This fitting joins a drone's tubular rotor arm to its folding hinge. Datum: the pivot; in mm, x outward, z up, with the bracket level.

- Pivot: 5 mm screw, between bush flanges 16.0 apart.
- Flight position: arm 5 degrees above level. Two 3 mm stop pins, one from each side, lie at (-10.6, -8.6). A latch 11.4 wide, pivoted at (8, -26.5), pushes at (-4, -17) with a 5 degree wedge action.
- Stowed: arm upright, stopped by a frame plate whose edge is at x -11, z 6 to 8. Ball plungers at (-4.7, 17.5) click into both sides.
- Tube: carbon, 14 outside, 12 inside, starting 15 from the pivot along the arm, with a 2 mm cross pin at 20.
- Two 2.2 mm leads and a 1.4 mm one enter the tube from behind the pivot, in a protective sleeve 6.2 across.
- Load: 3.1 N m upward.
- 400 a year.

Eye, heel and tube socket must keep their angles to each other, so I mill them from one piece of 7075 and bore the socket last.

The eye has a radius of 11 mm and is 15.96 mm wide, 0.04 mm less than its room. Below it a heel fills the space between the stop pins and the latch. Thrust turns the heel onto the latch, whose line passes 15.8 mm from the pivot, so the contact carries 195 N. The flat top of the root, 11 mm from the axis, meets the plate when the arm is upright, and small 90 degree dimples catch the plungers.

The tube is bonded 21 mm deep in a 14.1 mm socket. The cross pin sets its angle and backs up the bond. Outside, the root tapers to 15.8 mm across at the mouth.

The leads need a hole past the pivot. At 27 degrees to the arm a 6.35 mm hole runs above the screw, with 1.1 mm of metal between it and the screw's hole, and opens into a 12 mm chamber behind the tube. Straight above the screw it is already open at the top, with 4.8 mm of metal left on either side.

CAD program (build123d, mm):

```python
"""Arm root. The origin is the pivot; x runs along the arm, so in flight it points 5 degrees above the bracket's level x."""

import math
from build123d import *

DIHEDRAL, UPRIGHT = 5, 90
ROOT_SEAT, ROOT_PLAY, ROOT_R, ROOT_L = 16, 0.04, 11, 36
ROOT_FLARE = [(5, 13.8), (14, 11), (ROOT_L, 7.9)]
PIVOT_HOLE = 5.03
LEAD_IN = 0.3
ROOT_W = ROOT_SEAT - ROOT_PLAY
PLUNGER_AT = (-4.7, 17.5)
DIMPLE_D = 1.2  # a 90 degree cone
DOWEL_D = 3
STOP_R = 13.6
STOP_ANGLE = -141
LATCH_AT = (8, -26.5)
LATCH_NOSE = (-4, -17)
WEDGE = 5
WIREWAY_D = 6.35
WIREWAY_ANGLE = 27
CHAMBER_FROM = 6
TUBE_BORE = 12
TUBE_FROM = 15
SOCKET_D = 14.1
CROSS_HOLE = 2.03
ROOT_PIN_X = 20
CLEAR = 200  # reach of a cut that goes right through
UP, DOWN = (Align.CENTER, Align.CENTER, Align.MIN), (Align.CENTER, Align.CENTER, Align.MAX)


def turned(point, angle):
    c, s = math.cos(math.radians(angle)), math.sin(math.radians(angle))
    return point[0] * c - point[1] * s, point[0] * s + point[1] * c


def both(half):
    return -half, half


def corners_near(sketch, *points):
    return [sketch.vertices().sort_by_distance((*p, 0))[0] for p in points]


STRUT_ANGLE = math.degrees(math.atan2(LATCH_NOSE[1] - LATCH_AT[1], LATCH_NOSE[0] - LATCH_AT[0]))
STRUT_L = math.dist(LATCH_AT, LATCH_NOSE)
WEDGE_SLOPE = math.tan(math.radians(WEDGE))
DIMPLE_AT = turned(PLUNGER_AT, -UPRIGHT)


def on_strut(along, aside):
    """A point measured from the latch's pin toward its nose, and aside from the pivot of the arm."""
    x, z = turned((along, aside), STRUT_ANGLE)
    return LATCH_AT[0] + x, LATCH_AT[1] + z


def root_outline():
    """The root from the side: its eye, and the heel that lies between the latch and the stop pins."""
    tooth = [on_strut(STRUT_L + WEDGE_SLOPE * aside, aside) for aside in (-9, 1.5)]
    back = [turned((r, DOWEL_D / 2), STOP_ANGLE) for r in (STOP_R + 2, ROOT_R - 2)]
    heel = [turned(p, -DIHEDRAL) for p in (*tooth, turned((18.6, 0), -118), *back)]
    with BuildSketch() as outline:
        Circle(ROOT_R)
        Polygon((0, -ROOT_R), (ROOT_L, -ROOT_R), (ROOT_L, ROOT_R), (0, ROOT_R), align=None)
        Polygon(*heel[::-1], align=None)
        fillet(corners_near(outline, heel[0], heel[-1]), 2.1)
    return outline.sketch


WIREWAY = Pos(TUBE_FROM, 0, 0) * Rot(0, WIREWAY_ANGLE - 90, 0)  # z runs from the socket's floor out of the eye's back

with BuildPart() as root:
    extrude(Plane.XZ * root_outline(), ROOT_W / 2, both=True)
    with BuildSketch():
        Polygon(*ROOT_FLARE, (ROOT_L, 2 * ROOT_R), (ROOT_FLARE[0][0], 2 * ROOT_R), align=None)
        Polygon((CHAMBER_FROM, 0), (ROOT_L, 0), (ROOT_L, SOCKET_D / 2 + LEAD_IN), (ROOT_L - LEAD_IN, SOCKET_D / 2), (TUBE_FROM, SOCKET_D / 2),
                (TUBE_FROM, TUBE_BORE / 2), (CHAMBER_FROM, TUBE_BORE / 2), align=None)
    revolve(axis=Axis.X, mode=Mode.SUBTRACT)
    for x, d in ((0, PIVOT_HOLE), (ROOT_PIN_X, CROSS_HOLE)):
        with Locations((x, 0, 0)):
            Cylinder(d / 2, CLEAR, rotation=(90, 0, 0), mode=Mode.SUBTRACT)
    with Locations(WIREWAY * Pos(0, 0, -2)):
        Cylinder(WIREWAY_D / 2, ROOT_L, align=UP, mode=Mode.SUBTRACT)
    with Locations(*[Pos(DIMPLE_AT[0], side * ROOT_W / 2, DIMPLE_AT[1]) * Rot(-90 * side, 0, 0) for side in both(1)]):
        Cone(0, DIMPLE_D / 2, DIMPLE_D / 2, align=DOWN, mode=Mode.SUBTRACT)

result = root.part
```
